Copper coils must not touch the ends of a servo motor's stator iron, nor slip off its teeth while a needle winds them. One such part goes on each end of the stack, 1,200 a year. The iron has a 68 mm bore and twelve teeth 9 mm wide, with slots between them that open to the bore by 3.5 mm. Two grooves in its rim reach in to 56.5 mm from the axis and must stay free. Film linings stand 3 mm out of each slot. Each tooth takes 48 turns of 1.12 mm wire from a needle 2.4 mm wide. There is 16 mm of room beyond the iron, a rotor passes through the bore, and the whole is later potted in resin and runs at up to 130 °C.

The wire pulls hard on a thin, hot part, so I mould it in PPS with 40% glass, which stays stiff at 130 °C.

A 2 mm floor lies on the iron and repeats its slots. The film linings pass through it and stand 1 mm above, so there is no bare edge where the two meet. Over each tooth a crown rises 5.5 mm with 2.5 mm corner radii, which turn the wire gently off the iron's sharp edge. The crowns are hollow toward the iron, so their walls stay at 2 mm like the rest and the moulding cools evenly.

An inner fence 10 mm high and an outer one of 14 mm keep the turns from sliding off. The inner fence is cut through at each slot for the needle. The rim is 113 mm across and so ends at the grooves' floor. A draft of 0.75 degrees lets the fences leave the core.

The outer fence is the higher one because the coil thickens outward with the slot: at its inner end it stands 9.1 mm above the iron, but at its outer end, 52 mm from the axis, 5.5 mm of crown and 7.7 mm of wire make 13.2 mm. With a fence of 10 mm the last turns there would lie up to 3.2 mm above it and could slip off over it. At 14 mm it stands 0.8 mm above them, and still leaves 2 mm of the room beyond the iron. Only at the two rim grooves does it stay at 10 mm, over a width of 6 mm, so that the way into them stays open. The turns bridge that gap, with the full fence on both sides of it.

The model, in CadQuery:

```python
"""End insulator."""

from math import cos, radians, sin, tan
import cadquery as cq

STATOR_BORE_D = 68
TEETH, TOOTH_W = 12, 9
SLOT_ANGLE = 180 / TEETH
SLOT_MOUTH_W = 3.5
SLOT_TOP, SLOT_BOTTOM, TOOTH_ROOT, SLOT_R, SLOT_TOP_R = 36, 54, 52.5, 1, 0.5
INSULATOR_BORE_D, INSULATOR_D, INSULATOR_WALL, INSULATOR_H, INSULATOR_DRAFT = 68, 113, 2, 10, 0.75
CROWN_H, CROWN_R = 5.5, 2.5
OUTER_FENCE_H = 14  # the last turns stand 13.2 above the iron
RIM_NOTCHES, RIM_WAY_W = 2, 6


def slot_corners():
    """A stator slot along +x, with its mouth running on into the bore."""
    c, s = cos(radians(SLOT_ANGLE)), sin(radians(SLOT_ANGLE))
    flank = TOOTH_W / 2
    half = [
        (STATOR_BORE_D / 2 - 2, SLOT_MOUTH_W / 2),
        (SLOT_TOP, SLOT_MOUTH_W / 2),
        (SLOT_TOP, (SLOT_TOP * s - flank) / c),
        (TOOTH_ROOT * c + flank * s, TOOTH_ROOT * s - flank * c),
        (SLOT_BOTTOM, (TOOTH_ROOT - SLOT_BOTTOM * c) / s),
    ]
    return [(x, -y) for x, y in half] + half[::-1]


def around(tool, start=0):
    """The tool once per tooth, about z."""
    return (
        cq.Workplane("XY")
        .polarArray(0, start, 360, TEETH)
        .eachpoint(lambda loc: tool.val().moved(loc))
    )


def arch(inset, start, length):
    """A round-shouldered bar along +x, that far inside the crown's outline."""
    return (
        cq.Workplane("YZ", origin=(bore + start, 0, 0))
        .rect(TOOTH_W - 2 * inset, CROWN_H - inset, centered=(True, False))
        .extrude(length)
        .edges("|X and >Z")
        .fillet(CROWN_R - inset)
    )


bore, rim, lean = INSULATOR_BORE_D / 2, INSULATOR_D / 2, tan(radians(INSULATOR_DRAFT))
wall, top, outer_top = INSULATOR_WALL, INSULATOR_H * lean, OUTER_FENCE_H * lean

# Inner and outer fence on a floor
insulator = (
    cq.Workplane("XZ")
    .polyline([
        (bore, 0),
        (rim, 0),
        (rim - outer_top, OUTER_FENCE_H),
        (rim - wall + outer_top, OUTER_FENCE_H),
        (rim - wall, wall),
        (bore + wall, wall),
        (bore + wall - top, INSULATOR_H),
        (bore + top, INSULATOR_H),
    ])
    .close()
    .revolve(360, (0, 0, 0), (0, 1, 0))
)

# The outer fence stays low at the grooves in the iron's rim, to keep the way into them open
notches = (
    cq.Workplane("XY", origin=(0, 0, INSULATOR_H))
    .polarArray(rim, 90, 360, RIM_NOTCHES)
    .rect(4 * wall, RIM_WAY_W)
    .extrude(OUTER_FENCE_H)
)
insulator = insulator.cut(notches)

# A hollow crown on each tooth, which the wire bends over
insulator = insulator.union(around(arch(0, wall / 3, rim - bore - wall)))
insulator = insulator.cut(around(arch(wall, wall, rim - bore - 2 * wall)))

# The slots, and gaps in the inner fence for the winding needle
slot = (
    cq.Workplane("XY")
    .polyline(slot_corners())
    .close()
    .extrude(wall)
    .edges("|Z")
    .filter(lambda e: e.Center().x < SLOT_TOP + 1 and abs(e.Center().y) > SLOT_MOUTH_W)
    .fillet(SLOT_TOP_R)
    .edges("|Z")
    .filter(lambda e: e.Center().x > (SLOT_TOP + SLOT_BOTTOM) / 2)
    .fillet(SLOT_R)
)
mouth = SLOT_MOUTH_W / 2
gap = (
    cq.Workplane("YZ", origin=(bore - wall, 0, 0))
    .polyline([(-mouth, wall), (mouth, wall), (mouth + top, INSULATOR_H), (-mouth - top, INSULATOR_H)])
    .close()
    .extrude(3 * wall)
)
insulator = insulator.cut(around(slot, SLOT_ANGLE)).cut(around(gap, SLOT_ANGLE))

result = insulator
```
